On a robot's forearm, a sleeve of motor cables arrives from the elbow and has to cross over the top of the arm. It needs a fixed point beside the arm's flank, high enough to start across.

Interfaces:
- a vertical pad on the flank with two M8 threads, 36 mm apart on a level line;
- a bought clamp with a foot 78 × 24 mm and two M6 screws 60 mm apart, the sleeve's centre 27 mm above the foot;
- sleeve centre about 90 mm above the M8 line. It runs square to the pad, and the clamp's middle is 42 mm out from it.

The sleeve twists and tugs as the elbow moves: allow 100 N in any direction. Coolant spray and chips. Keep within 75 mm of the pad, because other hoses pass outside. 300 a year.

The sleeve runs toward the arm, so the clamp's foot lies along the flank and the bracket has to be wide and short, not long. I make a one-bend angle, laser-cut from 5 mm S355 and powder-coated.

The leg rises 64 mm above the M8 line. With the clamp's 27 mm that puts the sleeve at 91 mm. The shelf reaches 60 mm out, 6 mm past the foot. The width of 96 mm leaves 9 mm beyond each end of the foot.

A tug of 100 N in the worst direction, 100 mm from the screws, bends the leg most at its two 9 mm holes: 100 × 100 over 78 mm of remaining width gives about 31 MPa. So 5 mm is stiff rather than needed for strength. The clamp's screws pass through 6.6 mm holes to nuts under the shelf, where the open angle leaves room for a spanner.

The model, in CadQuery:

```python
"""Inner bracket."""

import cadquery as cq

CLEARANCE = {3: 3.4, 4: 4.5, 5: 5.5, 6: 6.6, 8: 9, 10: 11, 12: 13.5, 16: 17.5}
BRACKET_T = 5

high, reach, width = 64, 60, 96
r = 1.5 * BRACKET_T

piece = (
    cq.Workplane("XZ")
    .workplane(offset=-width / 2)
    .polyline([
        (0, -14),
        (0, high),
        (reach, high),
        (reach, high - BRACKET_T),
        (BRACKET_T, high - BRACKET_T),
        (BRACKET_T, -14),
    ])
    .close()
    .extrude(width)
)

# bend
piece = piece.edges(cq.selectors.NearestToPointSelector((0, 0, high))).fillet(r + BRACKET_T)
piece = piece.edges(cq.selectors.NearestToPointSelector((BRACKET_T, 0, high - BRACKET_T))).fillet(r)

# casting
piece = (
    piece.faces("<X")
    .workplane(origin=(0, 0, 0))
    .pushPoints([(-18, 0), (18, 0)])
    .hole(CLEARANCE[8], BRACKET_T + 1)
)

# conduit clamp
piece = (
    piece.faces(">Z")
    .workplane(origin=(42, 0, high))
    .pushPoints([(0, -30), (0, 30)])
    .hole(CLEARANCE[6], BRACKET_T + 1)
)

result = piece
```
